- Printed face for a steel faceplate of a plug-in network module. Datum: faceplate's middle in x, bottom of the unit in z. The plate spans x ±77.2, z 0.3 to 42.9.
- Display glass, 40.9 x 30.7, flush, at (-30.7, 21.45); visible area 40.3 x 30.1.
- Jacks, 17.4 x 17, 0.8 proud, at (58.5, 30.9), (58.5, 11), (37.5, 11), (16.2, 11).
- USB window 7.4 x 14.8 at (33, 30.8); console window 10.8 x 15.4 at (16.7, 31).
- Key stems, 5.4 across, at x -4.05, z 9.1, 21.1, 33.1; lamp, 3 across, at (4.2, 33.1); reset pinhole, 1.9, at (4.5, 21.1).
- Screw heads, 5.5 across in countersinks of 6, at (±73.3, 20.5), undone for service.
- Hide flush post ends, 5.2 across, at (-63.5, 21.4), (3.2, 9), (7.6, 27.8), (-64, 8), (-64, 34.8), (25.5, 24.5), (43.5, 30.9).
- 4,000 a year.

Fourteen features come through this face and seven post ends must stay under it, so the strips between the openings do the work. I use 0.25 mm self-adhesive polyester, 147.8 x 39.8 mm with 4 mm corners.

The jacks get 18 x 17.6 mm openings, 0.3 mm clear a side. That leaves strips of 2.1 to 3.3 mm between neighbours and about 1 mm at the film's edge. The display opening equals the visible area, so the film laps 0.3 mm over the glass and hides its joint with the steel. The USB opening is 10.5 x 18.2 mm at (33.85, 31), and the console opening 11.4 x 16 mm. The film between them laps the post's end there by 0.5 mm on both sides. A USB opening 0.5 mm wider on that side would leave no lap, and a console opening of 12 x 16.6 mm only 0.2 mm, so a film laid slightly off would let the post show.

The screws lie so near the ends that their 6 mm cut-outs become open notches. The screws come out without touching the film.

The 1.9 mm reset hole is too small for a punch in our steel-rule dies. The film is laser cut instead, which also copes with the thin strips.

CAD program (build123d, mm):

```python
"""Module overlay."""

from build123d import *

SINK = 6
FILM = 0.25
LAMP_HOLE = 3.3
KEY_HOLE = 6.3
MODULE_SCREWS = [(way * 73.3, 20.5) for way in (-1, 1)]
MODULE_OVERLAY, MODULE_OVERLAY_Z = (147.8, 39.8), 21.1
WINDOW, WINDOW_AT = (40.3, 30.1), (-30.7, 21.45)
KEYS = [(-4.05, 21.1 + 12 * k) for k in (1, 0, -1)]
STATUS_AT, RESET_AT, RESET_HOLE = (4.2, 33.1), (4.5, 21.1), 1.9
USB_FIELD, USB_FIELD_AT = (10.5, 18.2), (33.85, 31)  # cut out of the overlay, which laps the post's end on the left by 0.5
CONSOLE_WINDOW, CONSOLE_WINDOW_AT, CONSOLE_CORNER = (10.8, 15.4), (16.7, 31), 2
JACK = (17.4, 17)
LIT_JACKS, SENSOR_JACK = [(58.5, 30.9), (58.5, 11), (37.5, 11)], (16.2, 11)  # network, link B, link A; universal I/O
CUT = Mode.SUBTRACT


def pull(sketch, span, plane=Plane.XY, taper=0, mode=Mode.ADD):
    """Extrudes a sketch between two values of the axis square to its plane; with taper, its walls lean in by that draft."""
    normal = Vector(*(abs(v) for v in plane.z_dir))
    start = Plane(normal * span[0], z_dir=normal * (span[1] - span[0]))
    prism = extrude(Pos(start.origin) * plane.location * sketch, abs(span[1] - span[0]), dir=start.z_dir, mode=Mode.PRIVATE if taper else mode)
    if taper:
        add([solid.draft(solid.faces().filter_by(start, reverse=True), start, taper) for solid in prism.solids()], mode=mode)


def pads(size, at=((0, 0),), radius=0):
    """Rectangles of one size, with round corners if a radius is given."""
    with BuildSketch(mode=Mode.PRIVATE) as sketch:
        with Locations(*at):
            RectangleRounded(size[0], size[1], radius) if radius else Rectangle(size[0], size[1])
    return sketch.sketch


def discs(d, at=((0, 0),)):
    with BuildSketch(mode=Mode.PRIVATE) as sketch:
        with Locations(*at):
            Circle(d / 2)
    return sketch.sketch


def grown(size, by):
    return size[0] + by, size[1] + by


with BuildPart() as overlay:
    pull(pads(MODULE_OVERLAY, [(0, MODULE_OVERLAY_Z)], 4), (0, FILM))
    for opening in (
        pads(WINDOW, [WINDOW_AT]),
        pads(grown(JACK, 0.6), LIT_JACKS + [SENSOR_JACK], 0.5),
        pads(USB_FIELD, [USB_FIELD_AT], 0.8),
        pads(grown(CONSOLE_WINDOW, 0.6), [CONSOLE_WINDOW_AT], CONSOLE_CORNER + 0.3),  # laps the same post's end by 0.5
        discs(KEY_HOLE, KEYS),
        discs(LAMP_HOLE, [STATUS_AT]),
        discs(RESET_HOLE, [RESET_AT]),
        discs(SINK, MODULE_SCREWS),
    ):
        pull(opening, (0, FILM), mode=CUT)

result = overlay.part
```
